Two of these arms carry the lower hooks of a robot's three-point hitch, and 40 are needed a year. Each is welded to a 30 mm cross shaft, 280 mm from the machine's middle. Measured back from that shaft, a lift rod holds it at 300 mm, still in the plane at 280 mm, through a welded-in boss of 25 mm; the hook's ball sits at 600 mm and 79 mm further out, and the hook's weld-on foot, 28 mm thick, starts 72 mm ahead of the ball. An implement loads each hook with 0.74 kN downward and 0.96 kN toward the shaft, outdoors and in mud.

The arm must stay in one plane as far as the lift rod and then step outward to the hook. One plate with a single bend does both, so it is laser cut from 10 mm S355 and folded once.

The bend comes 350 mm behind the shaft, clear of the rod, and turns the end out by 22 degrees. That brings the plate 72 mm outward where it butts on the hook's foot. The inside radius is 25 mm, two and a half times the thickness, which spares the plate from cracking.

The plate is 58 mm high. At the rod's hole the weight gives 0.74 kN · 300 mm over 5,150 mm³, or 43 MPa. The push acts 79 mm off the plate's plane and adds 76 Nm the weak way, 139 MPa on the net section. Together they stay near half of yield.

The outline is the same above and below its centre line, so one piece, turned over, serves both sides.

The model, in build123d:

```python
"""Lower link. Along x from its shaft; the far end is set outward, toward +z, and butts on its hook."""

from collections import defaultdict
from math import cos, radians, sin, tan
from build123d import *

Z = Vector(0, 0, 1)
EDGE_BREAK = 0.3  # brushed onto cut edges that a hand meets, where the piece is too large to tumble
LIFT_X = 280
LINK = 600
LINK_T = 10
LINK_BEND = 350
LINK_CRANK = 22
BALL_W = 35
HOOK_W = 28
LINK_X = (683 + BALL_W) / 2


def holes(d, spots=((0, 0),)):
    with Locations(*spots):
        Hole(d / 2)


def folded(facets, t, r, out):
    """Sheet, t thick toward out, folded at inside radius r. Each facet after the first starts with the edge that it shares with an earlier one."""
    corners = [[Vector(p) for p in facet] for facet in facets]
    faces = [Face(Wire.make_polygon(c)) for c in corners]
    normals = [faces[0].normal_at() * (1 if faces[0].normal_at().dot(Vector(out)) > 0 else -1)]
    flats, bends = list(faces), []
    for k, (a, b, *_) in enumerate(corners[1:], 1):
        middle, along = (a + b) / 2, (b - a).normalized()
        j = min(range(k), key=lambda i: faces[i].distance_to(middle))
        across = [faces[i].normal_at().cross(along) for i in (j, k)]
        back, on = [w if faces[i].is_inside(middle + w, 0.01) else -w for i, w in zip((j, k), across)]
        angle, axis = (-back).get_angle(on), on.cross(back).normalized()
        normals.append(normals[j].rotate(Axis((0, 0, 0), axis), angle))
        reach = r + t if normals[j].dot(on) > 0 else -r
        setback = abs(reach) * tan(radians(angle / 2))
        for i, way in ((j, back), (k, on)):
            flats[i] = flats[i].split(Plane(middle + way * setback, z_dir=way))
        bends.append((j, k, middle, along, back * setback, on * setback, Axis(middle + back * setback + normals[j] * reach, axis), angle))
    solids = [Solid.extrude(flat, normal * t) for flat, normal in zip(flats, normals)]
    for j, k, middle, along, back, on, axis, angle in bends:
        spans = [[(Vector(v) - middle).dot(along) for v in flats[i].vertices() if (Vector(v) - middle - way).cross(along).length < 1e-4] for i, way in ((j, back), (k, on))]
        a, b = (middle + back + along * s for s in (max(map(min, spans)), min(map(max, spans))))
        solids.append(Solid.revolve(Face(Wire.make_polygon([a, b, b + normals[j] * t, a + normals[j] * t])), angle, axis))
    add(solids[0].fuse(*solids[1:], tol=1e-4))


def cut_edges(sheet, with_holes=False):
    """The edges of a sheet's outline and windows on both its sides, each with the normals of the side and of the cut."""
    faces, owners, found = sheet.faces().sort_by(SortBy.AREA, reverse=True), defaultdict(list), {}
    for face in faces:
        for edge in face.edges():
            owners[edge].append(face)
    sides = [faces[0], next(face for face in faces if face.normal_at().dot(faces[0].normal_at()) < -0.9999)]
    for side in sides:
        for edge in side.edges():
            other = next(face for face in owners[edge] if face != side)
            up, out = (face.normal_at(edge @ 0.5) for face in (side, other))
            if up.dot(out) > 0.99:
                sides += [other] * (other not in sides)
            elif with_holes or not edge.is_closed:
                found[edge] = (up, out)
    return found


BUTT_Z = LINK_X - LIFT_X - HOOK_W / 4
BUTT_X = LINK_BEND + BUTT_Z / tan(radians(LINK_CRANK))
brushed = True

stations = [(-28, 0), (LINK_BEND, 0), (BUTT_X, BUTT_Z)]
under = [(0, -1), (tan(radians(LINK_CRANK / 2)), -1), (sin(radians(LINK_CRANK)), -cos(radians(LINK_CRANK)))]
face = [(x + u * LINK_T / 2, z + w * LINK_T / 2) for (x, z), (u, w) in zip(stations, under)]
with BuildPart() as p:
    folded([[(a, -29, i), (a, 29, i), (b, 29, j), (b, -29, j)] for (a, i), (b, j) in zip(face, face[1:])], LINK_T, 25, Z)
    fillet(p.edges().filter_by(Axis.Z).group_by(Axis.X)[0], 27)
    holes(30.3)
    holes(25.2, [(LINK / 2, 0)])
    if brushed:
        chamfer(list(cut_edges(p.part)), EDGE_BREAK)

result = p.part
```
